A gripper frame has an upright web and a level crosshead, both of flat aluminium plate, that meet at a right angle. Their outer ends need stiffening.

- Take the corner where the web's face meets the crosshead's face as the datum. The web runs 105 mm from it at that place, the crosshead 163 mm.
- Long tubes hang from the crosshead. When the robot brakes, they try to open or close the corner with about 100 N·m at each end.
- Both plates can be reached from their far sides. M6 heads are sunk there, which leaves 5 mm of the web's 12 mm under them, and 8 mm of the crosshead's 15 mm.
- The frame must come apart for another tray layout, and its mass counts against the payload.
- Two per gripper, 600 a year.

A triangular plate across the corner turns the moment into push and pull along its own plane, where 12 mm of aluminium 6061-T6 is very stiff. It is laser-cut to 163 × 105 mm, the full length of both faces. From an upper edge 28 mm wide at the web, the long side runs straight to a nose 7 mm high, since material outside that line would carry little.

Screws, not welds, let the frame come apart and keep the plates flat. Two M6 threads are tapped into each of the two edges, 50 mm apart at the web and 75 mm apart at the crosshead. At 100 N·m the web's pair sees about 2 kN and the crosshead's 1.3 kN, well under an M6 screw's preload. The 12 mm thickness leaves 3 mm of metal on each side of the threads.

The plate is symmetrical about its middle plane, so one part serves both ends.

The model, in FreeCAD:

```python
"""Gusset. The corner between web and crosshead lies at y = 28, z = 345; x = 0 is the plate's middle plane.

The web's face looks to -y, and z runs down, toward the tubes."""

import math
import FreeCAD as App
import Part
from FreeCAD import Vector

PITCH = {3: 0.5, 4: 0.7, 5: 0.8, 6: 1, 8: 1.25, 10: 1.5, 12: 1.75, 16: 2, 20: 2.5, 24: 3}
DRILL_POINT = 0.182  # height of a 140 degree point, in diameters

FRAME_PLATE = 12
CROSSHEAD_FROM = 345
WEB_Y = 28
GUSSET_OUTLINE = [(0, 240), (WEB_Y, 240), (WEB_Y, CROSSHEAD_FROM), (-135, CROSSHEAD_FROM), (-135, 338)]
GUSSET_FOOT_BOLTS = [Vector(0, y, CROSSHEAD_FROM + 8) for y in (-85, -10)]
GUSSET_WEB_BOLTS = [Vector(0, WEB_Y + 5, z) for z in (268, 318)]


def tapped_holes(size, length, grip, places, out):
    """Tools for tapped holes. Each place lies under a head, with out pointing out of the work; grip is the length clamped."""
    pitch = PITCH[size]
    r, core, top = size / 2, (size - pitch) / 2, -grip
    depth = math.ceil(length - grip + 2 * pitch)
    thread, drilled = top - depth, top - depth - 2 * pitch
    tools = []
    for at in places:
        tools += [
            Part.makeCylinder(r, top + 1 - thread, at + out * (top + 1), -out),
            Part.makeCylinder(core, top - drilled, at + out * top, -out),
            Part.makeCone(core, 0, 2 * core * DRILL_POINT, at + out * drilled, -out),
        ]
    return tools


def make_gusset():
    points = [Vector(-FRAME_PLATE / 2, y, z) for y, z in GUSSET_OUTLINE]
    plate = Part.Face(Part.makePolygon(points + points[:1])).extrude(Vector(FRAME_PLATE, 0, 0))
    tools = tapped_holes(6, 20, 8, GUSSET_FOOT_BOLTS, Vector(0, 0, 1))
    tools += tapped_holes(6, 20, 5, GUSSET_WEB_BOLTS, Vector(0, 1, 0))
    return plate.cut(tools).removeSplitter()


result = make_gusset()
Part.show(result)
```
